Steady the free end of an 8 mm conductor in an earthed metal housing, so that tightening a joint on it doesn't bend the 2.9 mm contact pin at its other end. The housing has a blind bore, 14 mm in diameter and 7 mm deep. The conductor lies on the bore's axis, ends 4.5 mm from the bore's floor, and is pushed in blind from the far side. The joint begins 16 mm from that floor. Tightening pushes the conductor sideways with about 13 N, and in use it carries 320 V peak at 13.56 MHz. 300 a year, in air at up to 60 °C.

What's wanted is an insulating cup that finds the rod by itself. PTFE has very low loss at 13.56 MHz, and its softness doesn't matter here: 13 N on 8 x 6.4 mm, the grip behind the countersink, is 0.25 MPa. It is turned from rod and parted off, all from one end.

- Outside it is 13.8 mm, so it slips into the 14 mm bore by hand. No glue or screw is needed, because the conductor keeps it from coming out.
- It is 12 mm long, so 5 mm stands out of the housing's bore and lengthens the grip, still 4 mm short of the joint.
- The bore is 8.3 mm by 8 mm deep. The conductor enters 7.5 mm and keeps 0.5 mm of end play.
- The mouth is countersunk to 10.5 mm, to catch a rod that arrives off centre.
- 2.75 mm of wall and a 4 mm floor insulate the rod.

CAD program (CadQuery, mm):

```python
"""Line support. A cup on the conductor's free end, so that tightening the joint doesn't bend the contact pin."""

import cadquery as cq

SUPPORT_D = 13.8
SUPPORT_L = 12
SUPPORT_BORE, SUPPORT_MOUTH, SUPPORT_DEPTH = 8.3, 10.5, 8

result = (
    cq.Workplane("XY")
    .circle(SUPPORT_D / 2)
    .extrude(SUPPORT_L)
    .faces(">Z")
    .workplane()
    .cskHole(SUPPORT_BORE, SUPPORT_MOUTH, 90, depth=SUPPORT_DEPTH)
)
```
